Oil for a robot's tool crosses the forearm in a rigid line between two hoses. One hose comes down from behind, the other leaves forward.

Datum: front face of the front hose connector; the line runs straight back from there.
- The path turns upward by 55° at 145 mm and ends 85 mm further on, at the rear connector's face.
- Each connector is 26 mm long, with a 22 mm bore and a hexagonal weld face 41 mm across flats, and belongs to that length.
- A 12 mm support plate holds the line from 28 to 40 mm behind the datum, in a 36.1 mm hole.
- Mineral oil at 160 bar and up to 70 °C; the flow must not be throttled.
- Oil mist outside. 300 a year.

I cut this from steel tube and bend it once, so there is no joint between the two connectors. S235 welds easily to them and to the support plate.

The tube is 36 mm outside, to fill the plate's hole. The connectors' faces stand at least 2.5 mm past it all round, which leaves a ledge for the weld. At the front, though, the support plate starts only 2 mm behind that ledge: a 2.5 mm fillet doesn't fit, and no torch reaches the joint. So that end has an outside bevel of 4 mm x 45°, which takes the weld inside the tube's own outline. I push the tube forward through the plate, for which its straight part leaves 67 mm, weld the connector on in the open, dress the weld flush with the tube, slide it back into place and weld it to the plate from behind. Even if oil creeps in as far as the weld's root, it pushes with 16 x π/4 x 28² = 9.9 kN, which is 25 MPa in 4 mm of weld. A 6 mm wall leaves a 24 mm bore, wider than the connectors' 22 mm, so the tube doesn't throttle the oil. At 16 MPa the inner wall sees 16 x (36² + 24²) / (36² - 24²) = 42 MPa, which leaves metal for thinning in the bend and for knocks.

The bend radius is 72 mm, twice the diameter. It takes 37.5 mm from each leg. Less the connectors, 81.5 mm stays straight at the front, which covers the support plate, and 21.5 mm at the rear for the weld.

The model, in build123d:

```python
"""Pressure pipe. The origin is the tube's front end, 26 mm behind the brief's datum; z runs back along the line and x points up."""

from collections import namedtuple
from build123d import *

MIDDLE = ((0, 0),)
Bend = namedtuple("Bend", "rise angle radius run")  # the tube of a bent hose end
Line = namedtuple("Line", "hose thread flats bore tube ferrule ferrule_l elbow clamp_l clamp_h clamp_pitch")  # DIN 3015-1 clamps
WELD_NIPPLE_L = 26
THIN, THICK = Line(36, 36, 46, 22, 30, 44, 57, Bend(99, 90, 45, 57), 71, 58, 52), Line(48, 45, 55, 30, 40, 58, 74, Bend(99, 90, 65, 98), 86, 66, 66)
LINES = (THIN, THIN, THICK)  # pressure, drain, return
PIPE_BEND = 55
PIPE_WALL = 6
WELD_BEVEL = 4  # at the front end, where the support plate leaves no room for a fillet; the weld is dressed flush
PIPES = ((-75, 518, 145, 85), (-92, 410, 230, 0), (-25, 470, 175, 105))  # y, z, length to the corner, length after it


def discs(plane, d, points=MIDDLE):
    return Sketch([Face(Wire.make_circle(d / 2, shifted(plane, p))) for p in points])


def shifted(plane, point):
    return Plane(plane.from_local_coords(Vector(point)), plane.x_dir, plane.z_dir)


def bent_path(first, angle, radius, second):
    """Up z to a corner, then on toward x."""
    with BuildLine() as path:
        FilletPolyline((0, 0, 0), (0, 0, first), (Pos(0, 0, first) * Rot(0, angle, 0) * Pos(0, 0, second)).position, radius=radius)
    return path.wire()


def pipe_radius(k):
    return 2 * LINES[k].thread


def pipe_legs(k):
    """The tube between the two nipples: its length to the corner, and after it."""
    first, second = PIPES[k][2:]
    return (first - WELD_NIPPLE_L, second - WELD_NIPPLE_L) if second else (first - 2 * WELD_NIPPLE_L, 0)


k = 0

d, (first, second) = LINES[k].thread, pipe_legs(k)
wall = discs(Plane.XY, d) - discs(Plane.XY, d - 2 * PIPE_WALL)
with BuildPart() as pipe:
    if second:
        sweep(wall, bent_path(first, PIPE_BEND, pipe_radius(k), second))
    else:
        extrude(wall, first)
    chamfer(pipe.faces().sort_by(Axis.Z)[0].outer_wire().edges(), WELD_BEVEL)

result = pipe.part
```
